A drone's battery is strapped on a metal deck and must neither slide nor be scratched. Design the layer between them. Positions in mm, y to the nose; the right half is given and the left mirrors it.

- Screw heads, 5.5 across and 3 high: (17.7, 43.5), (16, -62.5).
- A camera base covers the deck ahead of y = 53.4. A lead hole, 6.5 across, is at (0, -108.5).
- Deck openings to keep open: (5.5, -35.5) (9, -33.5) (9, 4.2) (5.5, 2.2); (6.5, -56) (6.5, -48.8) (9.3, -47) (9.3, -41.8) (3.7, -44.8) (3.7, -55); (0, -73) (6.5, -77.3) (6.5, -85) (0, -81.3); (0, -85.5) (6.5, -89.5) (6.5, -96) (0, -100); and a row of vents within x = 6, y = 7.5 to 45.
- The deck is 37 wide at its narrowest.
- The battery presses with up to 43 N. 300 a year.

Self-adhesive foam sheet cushions the pack, grips it and needs no fasteners. It is cut flat by laser, so the many openings need no die.

The sheet is firm foam, 5 mm thick, and stands 2 mm above the screw heads. A 3 mm sheet would carry the battery 2 mm lower, but level with the heads: a pack long or wide enough to lie over them would touch them as the foam gives. That would scratch it, and a steel head pressed into a lithium pack can start a fire. At 5 mm the foam can give 2 mm, or 40%, before the pack touches; firm foam gives far less under 43 N, which is some 11 kPa over the pad's 40 cm².

The pad is 36 wide at most, so it stays inside the deck's edge, and runs from y = 50 to -104, between the camera base and the lead hole. Its edge steps in round the four heads, with at least 0.7 clear. The deck's slots and the first chevron are repeated. One large window frees the row of vents to within 0.3, since strips of foam between them would be thin and peel. The tail end is notched to follow the last opening.

The model, in FreeCAD:

```python
"""Battery pad."""

import math

import FreeCAD as App
import Part
from FreeCAD import Vector

pad_t = 5  # 2 above the screw heads, so that the pack stays off them as the foam gives
sides = (1, -1)  # right, left
long_slot = [(5.5, -35.5), (9, -33.5), (9, 4.2), (5.5, 2.2)]
cranked_slot = [(6.5, -56), (6.5, -48.8), (9.3, -47), (9.3, -41.8), (3.7, -44.8), (3.7, -55)]
chevron = [(0, -73), (6.5, -77.3), (6.5, -85), (0, -81.3)]
tail_window = [(0, -85.5), (6.5, -89.5), (6.5, -96), (0, -100)]
pad_edge = [(11, 50), (13.5, 48), (13.5, 42), (18, 37.5), (18, -54), (12.5, -60), (12.5, -65), (17, -70.5), (17, -99.5), (14, -104), (11, -104), (6.5, -98.5), *tail_window[1::-1]]
pad_window = [(0, 47), (7, 44), (7, 10.7), (0, 7.7)]
pad_r = 0.6


def about_y(half):
    """The corners of an outline that is symmetric about the Y axis, from its right half."""
    return [*half, *[(-x, y) for x, y in reversed(half) if x]]


def outline(corners, radius):
    """A face through corners (x, y), rounded to radius."""
    points = [Vector(x, y, 0) for x, y in corners]
    rounds = []
    for before, corner, after in zip(points[-1:] + points[:-1], points, points[1:] + points[:1]):
        u = (before - corner).normalize()
        v = (after - corner).normalize()
        half_angle = u.getAngle(v) / 2
        setback = radius / math.tan(half_angle)
        middle = corner + (u + v).normalize() * (radius / math.sin(half_angle) - radius)
        rounds.append((corner + u * setback, middle, corner + v * setback))
    edges = []
    for arc, following in zip(rounds, rounds[1:] + rounds[:1]):
        edges.append(Part.Arc(*arc).toShape())
        edges.append(Part.LineSegment(arc[2], following[0]).toShape())
    return Part.Face(Part.Wire(edges))


def openings(corners, radius):
    """An opening and its twin on the left side."""
    return [outline([(side * x, y) for x, y in corners], radius) for side in sides]


up = Vector(0, 0, pad_t)
pad = outline(about_y(pad_edge), pad_r).extrude(up)
cutouts = [outline(about_y(window), pad_r) for window in (pad_window, chevron)]
cutouts += [*openings(long_slot, pad_r), *openings(cranked_slot, pad_r)]
pad = pad.cut([cutout.extrude(up) for cutout in cutouts])

result = pad
Part.show(result)
```
